A removable battery plugs into the back of a housing worn on a hiker's lower back, and rain must be kept off the blade contacts between the two. The connector's mouth is 22 x 6 mm with 1 mm corners on both faces; the faces stand 2.0 mm apart when latched and 1.8 mm when the pack is pushed fully home, and from the middle of the mouth the housing's flat face ends 7.5 mm above. The joint is opened for every battery swap, must reach IP54, and is made 10,000 times a year.

The gap varies by only 0.2 mm, but the seal must close it again after every swap without making the battery hard to latch. Soft closed-cell foam suits that. At 3 mm free thickness it is squeezed by a third at 2.0 mm and by 40% at 1.8 mm, so it stays pressed on both faces throughout.

The ring's opening is 23 x 7 mm, 0.5 mm clear of the mouth all round, so a slightly misplaced ring doesn't hang over the blades. The band is 3.5 mm wide, which gives 30 x 14 mm outside. Its upper edge lies 7 mm from the middle and stays on the housing's face. It is a plain flat ring, so it is die-cut from sheet and bonded to the housing, where it isn't handled with the pack.

The part in build123d (millimetres):

```python
"""Contact gasket. Closed-cell foam round the battery's contacts, at its free thickness."""

import math
from build123d import *

PLUG_SIZE = (22, 6)
CONTACT_GASKET_W, CONTACT_GASKET_T = 3.5, 3


def outline(corners):
    """A polygon of (x, y, corner radius)."""
    points, arcs, edges = [Vector(x, y) for x, y, _ in corners], [], []
    for before, point, after, (_, _, radius) in zip(points[-1:] + points, points, points[1:] + points[:1], corners):
        a, b = (before - point).normalized(), (after - point).normalized()
        half = math.radians(a.get_angle(b)) / 2
        arcs.append([point + a * radius / math.tan(half), point + (a + b).normalized() * radius * (1 / math.sin(half) - 1), point + b * radius / math.tan(half)])
    for last, arc in zip(arcs[-1:] + arcs, arcs):
        edges.append(Edge.make_line(last[2], arc[0]))
        if (arc[0] - arc[2]).length > 1e-6:
            edges.append(Edge.make_three_point_arc(*arc))
    face = Face(Wire(edges))
    return face if face.normal_at().Z > 0 else -face


def grown(face, by):
    return Face(face.outer_wire().offset_2d(by, Kind.INTERSECTION)) if by else face


def rounded_box(size, radius, at=(0, 0)):
    return outline([(at[0] + i * size[0] / 2, at[1] + j * size[1] / 2, radius) for i, j in ((-1, -1), (1, -1), (1, 1), (-1, 1))])


with BuildPart() as gasket:
    with BuildSketch():
        add(grown(rounded_box(PLUG_SIZE, 1), 0.5 + CONTACT_GASKET_W))
        add(grown(rounded_box(PLUG_SIZE, 1), 0.5), mode=Mode.SUBTRACT)
    extrude(amount=CONTACT_GASKET_T)

result = gasket.part
```
